A small motor has an encoder board on its tail that needs a cover against fingers and dust. Users must pull the cover off and push it on by hand, without tools, each time they set a track.

Heights are from the board's motor side. The board is 24.4 mm across and 1.6 mm thick. On one side its edge is a straight tongue, 14 mm wide, 11.5 mm from the centre. A socket 13.9 mm wide and 4.8 mm high stands on the board there and looks outward, to 15.3 mm from the centre; its plug must stay reachable. A 14 mm magnet spins on the axis up to height 6.1 mm. The motor's end face is 1.8 mm below the board. Beyond the board, a screw head on the axis limits us at height 28 mm, and the cover needs 9 mm of travel to come off.

4,000 a year, used indoors.

The cover has to snap on and off many times, so it is a cup moulded in PP, which bends without cracking. An inner ledge stops it on the board's face. The rim reaches 1.3 mm past the board, 0.5 mm short of the motor.

Three short barbs grip 0.3 mm behind the board's edge. Their backs lean 32 degrees from the pull, so they let go by hand and also strip off the mould's core without slides. One barb sits on a tab between two 3 mm notches, and the others on the free corners beside the socket's opening, where the wall can give. The pull-off force is to be tested.

The opening is 14.3 mm wide at its narrow end and clears the socket's top by 0.2 mm. Its sides lean 3 degrees where steel shuts on steel. The cup is 27.2 mm across and 14.3 mm long, and ends at height 13 mm, so it can draw back 9 mm before the screw head.

The model, in FreeCAD:

```python
"""Encoder cap. Stops on the board's rim with a ledge; three short barbs, ramped both ways."""

from math import radians, tan
import FreeCAD as App
import Part
from FreeCAD import Vector

DRAFT, SHUT_OFF = 1, 3  # degrees from the mould's draw: on the wall round the board, and where steel shuts on steel
BOARD_D = 24.4
BOARD_T = 1.6
TONGUE_W = 14
SOCKET_SIZE = (13.9, 7.6, 4.8)
CAP_D, CAP_END_D, CAP_L, CAP_T, CAP_RIM = 27.2, 26.2, 14.3, 1.5, 1.3
CAP_PLAY, CAP_LEDGE = 0.1, 0.4
CAP_NOTCH, CAP_NOTCH_ANGLES = 3, (70, 110)
CAP_BARB, BARB_BACK, BARB_LAND = 0.3, 32, 0.1  # its back leans so many degrees from the pull, to strip off the core and to let go by hand
BARB_ANGLES, BARB_SPAN = (-38, 90, 218), 16  # on the tab between the notches and on both free corners of the skirt, where it gives

ORIGIN, AXIS_Z = Vector(0, 0, 0), Vector(0, 0, 1)


def turned(*profile):
    """A half section of (r, z) points, to revolve about z."""
    points = [Vector(r, 0, z) for r, z in profile]
    return Part.Face(Part.makePolygon(points + points[:1]))


LEAN = tan(radians(DRAFT))
CAP_SEAT_R = BOARD_D / 2 + CAP_PLAY
CAP_TOP = CAP_L - CAP_RIM
CAP_MOUTH_R = CAP_SEAT_R + (BOARD_T + CAP_RIM) * LEAN
CAP_INSIDE = [(CAP_MOUTH_R, -CAP_RIM), (CAP_SEAT_R, BOARD_T), (BOARD_D / 2 - CAP_LEDGE, BOARD_T), (BOARD_D / 2 - CAP_LEDGE - 0.15, CAP_TOP - CAP_T)]

crest_r, slope = BOARD_D / 2 - CAP_BARB, tan(radians(BARB_BACK))
crest_z, root_r = -CAP_BARB / slope, CAP_MOUTH_R + 0.1
barb = turned((CAP_MOUTH_R, -CAP_RIM), (root_r, -CAP_RIM), (root_r, crest_z + (root_r - crest_r) / slope), (crest_r, crest_z), (crest_r, crest_z - BARB_LAND))

cap = turned((0, CAP_TOP - CAP_T), *CAP_INSIDE[::-1], (CAP_D / 2, -CAP_RIM), (CAP_END_D / 2, CAP_TOP), (0, CAP_TOP)).revolve(ORIGIN, AXIS_Z, 360)
end_edges = [e for e in cap.Edges if e.CenterOfMass.z > CAP_TOP - CAP_T - 0.01 and isinstance(e.Curve, Part.Circle)]
cap = cap.makeFillet(CAP_T / 2, end_edges)

barbs = [barb.rotated(ORIGIN, AXIS_Z, angle - BARB_SPAN / 2).revolve(ORIGIN, AXIS_Z, BARB_SPAN) for angle in BARB_ANGLES]
cap = cap.multiFuse(barbs).removeSplitter()

for angle, wide, top in ((-90, TONGUE_W + 0.3, BOARD_T + SOCKET_SIZE[2] + 0.2), *[(a, CAP_NOTCH, CAP_NOTCH - CAP_RIM) for a in CAP_NOTCH_ANGLES]):
    foot = wide / 2 + (top + CAP_RIM) * tan(radians(SHUT_OFF))
    points = [Vector(0, -foot, -CAP_RIM), Vector(0, foot, -CAP_RIM), Vector(0, wide / 2, top), Vector(0, -wide / 2, top)]
    notch = Part.Face(Part.makePolygon(points + points[:1])).extrude(Vector(CAP_D, 0, 0))
    cap = cap.cut(notch.rotated(ORIGIN, AXIS_Z, angle))

result = cap.removeSplitter()
Part.show(result)
```
